We need the valve piece that drives a suction pool cleaner. It rocks between two seats and shuts one suction tube at a time, 4 to 8 times a second, moved only by the stream.

Take the centre of its socket as datum. The socket has a 7.5 mm radius, with straight walls for 2.5 mm behind the centre. There they step out to two flat seats, 21.5° either side of the centre line, whose planes are tangent to that radius. Socket and seats are drafted: they close in by 0.6° from the middle toward each side wall. Each seat has an oval opening 27 mm wide, from 2.5 to about 68 mm behind the centre. The side walls are 48 mm apart. Retaining arcs stand at 78.8 mm radius behind the centre.

It should swing about 20°, so that dirt passes the open side. Suction presses it on a shut seat with up to 45 N. The water is chlorinated and carries grit. Quantity: 30,000 a year.

A piece that strikes its seats several times a second and must close over grit should be soft and tough, so it is injection moulded in TPU.

It is a wedge with flanks at 11.5°. Between seats at 21.5° that leaves a swing of 20°. The round nose has a 7.4 mm radius, 0.1 mm under the socket. Just behind the nose the flanks are cut back, so they don't foul the socket's straight walls.

The wedge is 46.8 mm wide, which covers the 27 mm opening by almost 10 mm each side and leaves 0.6 mm to each wall. It reaches 78 mm behind the centre, 0.8 mm short of the retaining arcs, and is 85.4 mm long overall. At that end the flank finishes about level with the opening, and I accept a slight leak there.

Two pockets hollow it out from the sides and leave walls of about 3.5 mm and a 3 mm web in the middle. This keeps it light and avoids thick sections that would sink in the mould. Where the flanks are cut back behind the nose, the walls are thinner: 1.8 mm at the web and 1.3 mm at the rim. That is enough: if the web alone carried the whole 45 N there, its 3 x 12.5 mm would see 1.2 MPa in shear, which is little for TPU.

CAD program (build123d, mm):

```python
"""Hammer. A wedge that rocks on its round nose from seat to seat."""

import math
from build123d import *

WALL = 2.5
LEAST_DRAFT = 0.6
SEAT_ANGLE = 21.5
VEE_R = 10
SWING = 20
HAMMER_L = 78
HAMMER_W = 23.4
HAMMER_WALL = 3.5
HAMMER_PLAY = 0.1
HAMMER_NECK = 58


def tan(angle):
    return math.tan(math.radians(angle))


def wedge(radius, angle, length):
    """A V that opens toward -x from a round tip about the origin."""
    touch = Vector(0, radius).rotate(Axis.Z, -angle)
    wide = touch.Y + (length + touch.X) * tan(angle)
    with BuildSketch() as sketch:
        with BuildLine():
            Polyline(touch, (-length, wide), (-length, -wide), (touch.X, -touch.Y))
            ThreePointArc((touch.X, -touch.Y), (radius, 0), touch)
        make_face()
    return sketch.sketch


def sector(radius, start, end):
    """A slice of a circle, between two angles."""
    with BuildSketch() as sketch:
        with BuildLine():
            arc = CenterArc((0, 0), radius, start, end - start)
            Polyline(arc @ 1, (0, 0), arc @ 0)
        make_face()
    return sketch.sketch


nose, angle = VEE_R - WALL - HAMMER_PLAY, SEAT_ANGLE - SWING / 2
with BuildSketch() as side:
    add(wedge(nose, angle, 2 * HAMMER_L))
    add(sector(HAMMER_L, 180 - HAMMER_NECK, 180 + HAMMER_NECK), mode=Mode.INTERSECT)
    Circle(nose)
    fillet(side.vertices().group_by(Axis.X)[0], 1.5)
with BuildPart() as hammer:
    extrude(side.sketch, amount=HAMMER_W, both=True, taper=LEAST_DRAFT)
    with BuildSketch(Plane.XY.offset(1.5)) as pocket:
        add(wedge(nose - HAMMER_WALL - 0.4, angle, 2 * HAMMER_L))
        Circle(HAMMER_L - HAMMER_WALL, mode=Mode.INTERSECT)
        fillet(pocket.vertices().group_by(Axis.X)[0], 1.5)
    hollow = extrude(amount=HAMMER_W, taper=-LEAST_DRAFT, mode=Mode.SUBTRACT)
    mirror(hollow, Plane.XY, mode=Mode.SUBTRACT)

result = hammer.part
```
